Datum: a toy robot's shoulder axis; distances run outward from the robot's middle.

- Job: swings an arm 15 degrees each way, 1.3 times a second, and lets a child turn the arm on it to any pose.
- Pivot: a fixed 5.4 mm stub that ends at 17.
- Drive: a 3.2 mm slot in the leg's link, 20 mm below the axis, from 11.2 to 13.4. The slot moves fore and aft.
- Torso: a 6.8 mm hole through a wall from 26.4 to 27.8. Its halves close round the shaft.
- Arm: its hub has a 6.6 bore up to 33.5, then a wall to 35 with a 4.4 hole.
- A spring, 5 long as fitted, presses that wall inward with 30 N. A 2.3 × 8 screw with a 7 mm washer head holds the spring.
- The arm slips at about 30 mN m, so the drive sees 1.5 N.
- Two per toy, 400,000 a year, one piece for both sides.

Everything here slides: on the stub, in the torso's hole, in the link's slot and under the arm. Acetal does all four without bushes, so lever, pin and shaft are one moulding.

The lever is 2 mm thick and starts at 13.6, just outside the link. Its 3 mm pin points inward through the slot. At 30/20 = 1.5 N, neither works hard.

Outward, the shaft has three diameters, and each does a job. The 8.8 mm barrel ends at 25.8 and can't follow the shaft out through the torso's hole, so the torso traps the piece. The 6.6 mm part turns in that hole and carries the arm. Its end at 33.5 is the shoulder that the spring presses the arm against. The 4.2 mm spindle ends at 40, which is 35 plus the spring's 5, so tightening the screw home sets the force.

The bore for the stub runs on as a narrower hollow, which keeps the thick section between barrel and shaft from sinking as it cools.

The part in CadQuery (millimetres):

```python
"""Shoulder lever. The arm's shaft, with the lever that the leg link swings; one piece for both sides."""

import cadquery as cq

CORE_DRAFT = 0.8
PIN_DRAFT = 0.55
SCREW_L = 8
PILOT_D = 1.9
SHOULDER_Z = 125
ARM_PIN_Z = 105  # where the leg link drives the shoulder lever
HUB_SEAT = 33.5
HUB_WALL = 1.5
SPINDLE_D = 4.2
ARM_SPRING_L = 5
STUB_D = 5.4
FLANGE_X = 25.8
LINK_X = (11.2, 13.4)
LEVER_X = (13.6, 15.6)
ARM_PIN_D = 3
SHOULDER_D = 6.6
PLAY = 0.2  # on the diameter, between mouldings


def peg(d, start, end, taper=0):
    """Round peg or hole along the shaft's axis from start to end; d at the start, closing in by the taper."""
    return cq.Workplane("YZ", origin=(start, 0, 0)).circle(d / 2).extrude(end - start, taper=taper)


def lever_hollow():
    """The bore that runs on the gearbox's stub, and the coring behind it."""
    bore = peg(STUB_D + PLAY, LEVER_X[0], FLANGE_X - 1.6, PIN_DRAFT)
    return bore.union(peg(3.4, FLANGE_X - 2, FLANGE_X + 3.2, 1))


reach, end = SHOULDER_Z - ARM_PIN_Z, HUB_SEAT + HUB_WALL + ARM_SPRING_L
thickness = LEVER_X[1] - LEVER_X[0]

lever = (
    cq.Workplane("YZ", origin=(LEVER_X[0], 0, 0))
    .circle(4.6)
    .extrude(thickness)
    .moveTo(0, -reach)
    .circle(2.4)
    .extrude(thickness)
    .polyline([(-3.4, 0), (-2.2, -reach), (2.2, -reach), (3.4, 0)])
    .close()
    .extrude(thickness)
    .moveTo(0, -reach)
    .circle(ARM_PIN_D / 2)
    .extrude(LINK_X[0] - 0.2 - LEVER_X[0])
    .union(peg(8.8, LEVER_X[1], FLANGE_X, CORE_DRAFT))
    .union(peg(SHOULDER_D, FLANGE_X, HUB_SEAT, 0.6))
    .union(peg(SPINDLE_D, HUB_SEAT, end))
    .cut(lever_hollow())
    .cut(peg(PILOT_D, end, end - SCREW_L - 0.7, PIN_DRAFT))
)

result = lever
```
